In a two-cylinder air slide, this rod links one piston to the table; the position magnet is on the other rod. Taking its front end as datum, a coupling bears there with an M4 screw reaching 5.7 mm in and tightened to 1 N m, a rod seal's lip touches from 6.5 mm on when retracted, and the bumper that ends the outward stroke lies at 18.9 mm and must be met after 10.4 mm of travel by a collar with a 5.1 mm bore, 7.2 long, followed by a 5 mm long piston with an M5 thread. It slides in a 6 mm aluminium bore on oil-free air, pushes 79 N and pulls 59 N, goes in from the piston's end through the seal, and is made 1,500 times a year.

The surface matters more than the strength: around the M4 hole at the spanner flats, 79 N on 13 mm² is 6 MPa. The coupling's screw presses harder, and most on the tapered front face, where only 7.3 mm² bears around the coupling's 4.3 mm hole: 1 N m / (0.2 × 4 mm) is 1,250 N, or 171 MPa, about half of C45's yield point of some 340 MPa. With no magnet nearby, ordinary C45 will do. It is turned, ground and hard chromed for the seal, and 5.92 mm leaves room for the coatings in the 6 mm bore.

The shoulder for the collar stands at 18.9 + 10.4 = 29.3 mm, so this length sets the stroke. Behind it a 5 mm tail, 12.8 mm long, passes through collar and piston. Its last 7 mm are threaded.

The front end has an M4 thread 7 mm deep and two spanner flats, 5 mm across, to hold the rod while the coupling is tightened. The front end also leads through the seal, so it is tapered, and the flats run out in a ramp that the lip can climb. They end 4.6 mm from the front, clear of the lip in service.

CAD program (CadQuery, mm):

```python
"""Plain rod."""

import math
import cadquery as cq

STROKE = 10
OVERTRAVEL = 0.4  # with the stop screws backed off, the bumpers end the stroke between 10 and 11
COATED_PLAY = 0.08  # off the rod's diameter, with room for the hard anodising and the chrome
LEAD, SMALL_LEAD = 0.3, 0.1  # lead-in at holes and on turned edges; where the wall is thin
TAPER_L = 0.8  # a 20 degree lead-in on the rod's nose
POINT = 140  # drill point angle
PITCH = {3: 0.5, 4: 0.7, 5: 0.8, 8: 1}
RING_GROOVE_W = 1.1
FRONT_RING = 1.8
GAP = 2  # end plate to body, retracted
TABLE_FRONT = -GAP
PLATE_T = 8
PLATE_FRONT = TABLE_FRONT - PLATE_T
POCKET_DEPTH = 3.5
FRONT_COVER_X = FRONT_RING + RING_GROOVE_W
FRONT_COVER_L = 16.4
BUMPER_T = 2.3
BUMPER_SEAT = 1.6
BUMPER_X = FRONT_COVER_X + FRONT_COVER_L - BUMPER_SEAT
JOINT_FLANGE = 3
JOINT_FLOAT = 0.15  # end play; the coats leave 0.1 of it
JOINT_NECK_L = PLATE_T - POCKET_DEPTH + JOINT_FLOAT
JOINT_L = 2 * JOINT_FLANGE + JOINT_NECK_L
JOINT_X = PLATE_FRONT + POCKET_DEPTH - JOINT_FLANGE - JOINT_FLOAT / 2
ROD_D = 6
ROD_X = JOINT_X + JOINT_L
SEAT_X = BUMPER_X + BUMPER_T + STROKE + OVERTRAVEL  # the rod's length sets the stroke
ROD_L = SEAT_X - ROD_X
ROD_THREAD = 7
FLATS_AF, FLATS_L, FLATS_R = 5, 2.5, 5  # the flats run out in a ramp, which the rod seal's lip climbs on fitting
SEAT_L = 7.2
PISTON_L = 5
TAIL_D = 5
TAIL_CHAMFER = 0.6
TAIL_L = SEAT_L + PISTON_L + TAIL_CHAMFER


def point_length(d):
    return d / 2 / math.tan(math.radians(POINT / 2))


def core_depth(size, thread):
    """How deep the tap drill goes for a blind thread."""
    return thread + 1.5 * PITCH[size] + 0.05


def half_section(*points):
    """The outline (radius, z) of a round piece."""
    return cq.Workplane("XZ").polyline(points).close()


def tapped(size, thread, lead=LEAD):
    """A blind thread with its core hole."""
    major, core_d, depth = size / 2, size - PITCH[size], core_depth(size, thread)
    return half_section(
        (0, 0),
        (major + lead, 0),
        (major, lead),
        (major, thread),
        (core_d / 2, thread),
        (core_d / 2, depth),
        (0, depth + point_length(core_d)),
    ).revolve(360, (0, 0, 0), (0, 1, 0))


r, tail, end = (ROD_D - COATED_PLAY) / 2, TAIL_D / 2, ROD_L + TAIL_L

# spanner flats
flats = (
    cq.Workplane("YZ")
    .pushPoints([(side * (FLATS_AF / 2 + FLATS_R), 0) for side in (-1, 1)])
    .slot2D(2 * FLATS_L + 2 * FLATS_R, 2 * FLATS_R, 90)
    .extrude(ROD_D, both=True)
)

rod = (
    half_section(
        (0, 0),
        (r - LEAD, 0),
        (r, TAPER_L),
        (r, ROD_L),
        (tail, ROD_L),
        (tail, end - TAIL_CHAMFER),
        (tail - TAIL_CHAMFER, end),
        (0, end),
    )
    .revolve(360, (0, 0, 0), (0, 1, 0))
    .cut(tapped(4, ROD_THREAD, lead=SMALL_LEAD))
    .cut(flats)
)

result = rod
```
